Where a 16 mm ram rod leaves its hydraulic cylinder into sea water, something must keep the rod seal in, guide the rod and hold a scraper. The cylinder's cap is hard-anodised aluminium. Its face has a 24 mm bore, 9 deep, for a seal 5 mm high that needs a 6 mm space, and three M5 threads on a 42 mm circle. The guide is a plastic bush, 16 x 18 x 10; the scraper is 16 x 24 x 4 and faces the sea. Oil at 7 MPa acts behind the seal. Other fittings on the face begin 30 mm from the rod's axis, and the fork on the rod comes within 33.5 mm of the face. Yearly need: five.

The oil pushes the seal against this part with 7 MPa on the ring between 16 and 24 mm: 251 mm², or 1.8 kN. Three M5 screws share that at about 41 MPa each.

It is turned from 6061 bar and hard anodised, the same metal as the cap, so sea water finds no couple between them. The three screws are stainless steel and do make one. The anodising is therefore masked under their heads, so that through them the gland shares the zinc anode on the cap. The plastic bush does the rubbing, so the aluminium never touches the rod: its own hole is 16.5 mm.

A 3 mm spigot enters the 24 mm bore. It centres the guide on the seal and leaves the seal exactly its 6 mm. From the sea side the bores step down in order: 24 mm for the scraper, 4 deep, then 18 mm for the guide, 10 deep, then a 3 mm lip that stops the guide. That makes a 14 mm flange. At 56 mm across it covers the screws and stays 2 mm clear of the nearest fitting.

CAD program (build123d, mm):

```python
"""Gland. Of the cap's own metal. It holds the rod's plastic guide and the scraper and keeps the rod seal in; its spigot centres it in the seal's bore.
Its sea face is z = 0 and z runs inward; the cap's face lies at z = 14."""

import math
from build123d import *

CLEAR = {3: 3.4, 4: 4.5, 5: 5.5, 6: 6.6, 8: 9, 10: 11}
ROD_WAY = 16.5
ROD_SEAL_D = 24
GLAND_D = 56
GLAND_T = 14
GLAND_SPIGOT = 3
GLAND_PCD = 42
SCRAPER_T = 4
GUIDE_D, GUIDE_LONG = 18, 10  # plain bush 16 x 18 x 10


def ring_of(pcd, count, start=0):
    return [(pcd / 2 * math.cos(math.radians(start + 360 * k / count)), pcd / 2 * math.sin(math.radians(start + 360 * k / count))) for k in range(count)]


GLAND_SCREWS = ring_of(GLAND_PCD, 3, 90)


def half_section(*corners):
    """The half section of a turned piece from corners (radius, z); a third number chamfers that corner."""
    points = []
    for before, here, after in zip(corners[-1:] + corners[:-1], corners, corners[1:] + corners[:1]):
        at = Vector(*here[:2])
        points += [at + (Vector(*other[:2]) - at).normalized() * here[2] for other in (before, after)] if len(here) > 2 else [at]
    with BuildSketch(Plane.XZ) as section:
        Polygon(*points, align=None)
    return section.sketch


with BuildPart() as gland:
    spigot, end, floor = ROD_SEAL_D / 2 - 0.02, GLAND_T + GLAND_SPIGOT, SCRAPER_T + GUIDE_LONG
    revolve(half_section((ROD_SEAL_D / 2, 0, 0.5), (GLAND_D / 2, 0, 0.5), (GLAND_D / 2, GLAND_T, 0.5), (spigot, GLAND_T), (spigot, end, 0.3), (ROD_WAY / 2, end, 0.3), (ROD_WAY / 2, floor),
                         (GUIDE_D / 2, floor), (GUIDE_D / 2, SCRAPER_T, 0.4), (ROD_SEAL_D / 2, SCRAPER_T)), Axis.Z)
    with Locations(*GLAND_SCREWS):
        Hole(CLEAR[5] / 2)

result = gland.part
```
